Modular plugs must go into this crimper's nest the right way up, and one layer in the middle of the nest has to see to that. Taking the head's centre pin as datum, y toward the nose, plugs 9.65, 11.68 and 7.7 mm wide sit at x = -12.4, 0.8 and 13.6 with their latch sides at y = 57 (56.92 for the outer two). A new plug reaches 7.5 mm back from there over its contacts; turned over it would need 8 mm. Latch shoulders are up to 6.2, 6.2 and 5.2 mm wide and 2.1 high; the latches, 6 (0.8 off toward -x), 3.6 and 2.8 mm wide, reach 4.6 mm. No punch passes at this level, but a drive plate comes up to y = 45, and two 3.8 mm springs press at x = -6.3 and 8.2, y = 45.5, with 22 N each. Rivets: 4 mm at (±20.5, 39.3), 3 mm at (-4.6, 65.2) and (6.2, 65.2); M2 screw at (-20.2, 47.6). The slide is 32.7 mm wide. Yearly need: 50,000.

As no punch passes here, the windows can be closed toward the slide. They end 7.7 mm from each seat, which lets the 7.5 mm contacts through and stops a plug that needs 8. A bridge about 3.8 mm deep remains below them, and its edge at y = 45.5 backs the springs and clears the drive plate by 0.5 mm.

Each pocket is 0.12 mm wider than its plug and 7 mm high. The window below is 1.2 mm narrower on each side, so ledges hold the plug on its seat and strip it off the punches. Stepped recesses beyond the seats take the latches.

I use 1.5 mm C45, fine-blanked, hardened to 46 HRC and blackened. The narrowest web between pockets is 2.4 mm, 1.6 times the thickness, which blanks safely. The legs stand 32.8 mm apart and guide the slide.

The part in FreeCAD (millimetres):

```python
"""Floor plate."""

import FreeCAD as App
import Part
from FreeCAD import Vector

FLOOR_T = 1.5
HALF_W = 24.6
NOSE_Y = 70
LEG_Y = 26
GUIDE_X = 16.4
PIN_X = 20.5
RIVET_Y = 39.3
NOSE_RIVET_Y = 65.2
NOSE_RIVET_DX = 5.4
RIVET_D = 3
PIN_D = 4
PLAY = 0.1
SEATED = PLAY / 2  # the return springs and the crimp hold each pin of the drive, and the spun side rivets, on one side of their holes, so these are offset by this
PLUGS = {"6P": (-12.4, 6, 9.65, 6.2, (-0.8, 6)), "8P": (0.8, 8, 11.68, 6.2, (0, 3.6)), "4P": (13.6, 4, 7.7, 5.2, (0, 2.8))}
PLUG_PLAY = 0.12
PLUG_H = 7
SHOULDER_H = 2.1
LATCH_H = 4.6
SEAT_Y, FINGER_Y = 57, 45.5  # the plugs' seat; tips of the nest's fingers, on which the slide stops
LEDGE = 1.2  # under each side of a plug; holds it on its seat and strips it off the punches
CONTACT_WAY_H = 7.7  # between the ledges: before the crimp the contacts stand up to 7.5 from the seat; a plug upside down needs 8
SIDE_LEAD = 0.08  # a plug off the middle cocks the slide in its play, so its seat is this much nearer
X8 = PLUGS["8P"][0]
SIDE_RIVETS = [(-PIN_X, RIVET_Y), (PIN_X, RIVET_Y)]
NOSE_RIVETS = [(X8 - NOSE_RIVET_DX, NOSE_RIVET_Y), (X8 + NOSE_RIVET_DX, NOSE_RIVET_Y)]
ADAPTER_AT = (-20.2, 47.6)
ADAPTER_HOLE = 2.4


def shape(*corners):
    """A polygon; a corner's third number rounds it."""
    points = [Vector(c[0], c[1], 0) for c in corners]
    body = Part.Face(Part.makePolygon(points + points[:1])).extrude(Vector(0, 0, FLOOR_T))
    for x, y, radius in (c for c in corners if len(c) == 3):
        middle = Vector(x, y, FLOOR_T / 2)
        edge = min(body.Edges, key=lambda e: e.CenterOfMass.distanceToPoint(middle))
        body = body.makeFillet(radius, [edge])
    return body


def mirrored(corners):
    """The corners of the right half, then those of the left."""
    return corners + [(-x, *rest) for x, *rest in corners[::-1]]


def box(x, width, y0, y1):
    return Part.makeBox(width, y1 - y0, FLOOR_T, Vector(x - width / 2, y0, 0))


def hole(x, y, diameter):
    return Part.makeCylinder(diameter / 2, FLOOR_T, Vector(x, y, 0))


CROWN = [(12.7, NOSE_Y, 3), (21.6, 61.3, 3), (HALF_W, 41.5, 10)]

plate = shape(*mirrored([*CROWN, (HALF_W, LEG_Y, 1), (GUIDE_X, LEG_Y, 1), (GUIDE_X, FINGER_Y)]))

for x, _, width, shoulder, latch in PLUGS.values():
    half, seat = (width + PLUG_PLAY) / 2, SEAT_Y - SIDE_LEAD * (x != X8)
    plate = (
        plate.cut(box(x, 2 * half, seat - PLUG_H, seat))
        .cut(box(x, shoulder, SEAT_Y - 1, SEAT_Y + SHOULDER_H))
        .cut(box(x + latch[0], latch[1], SEAT_Y - 1, SEAT_Y + LATCH_H))
        .cut(box(x, 2 * (half - LEDGE), seat - CONTACT_WAY_H, seat))
    )

holes = [hole(x, y + SEATED, PIN_D + PLAY) for x, y in SIDE_RIVETS]
holes += [hole(x, y, RIVET_D + PLAY) for x, y in NOSE_RIVETS]
holes.append(hole(*ADAPTER_AT, ADAPTER_HOLE))

result = plate.cut(holes).removeSplitter()
Part.show(result)
```
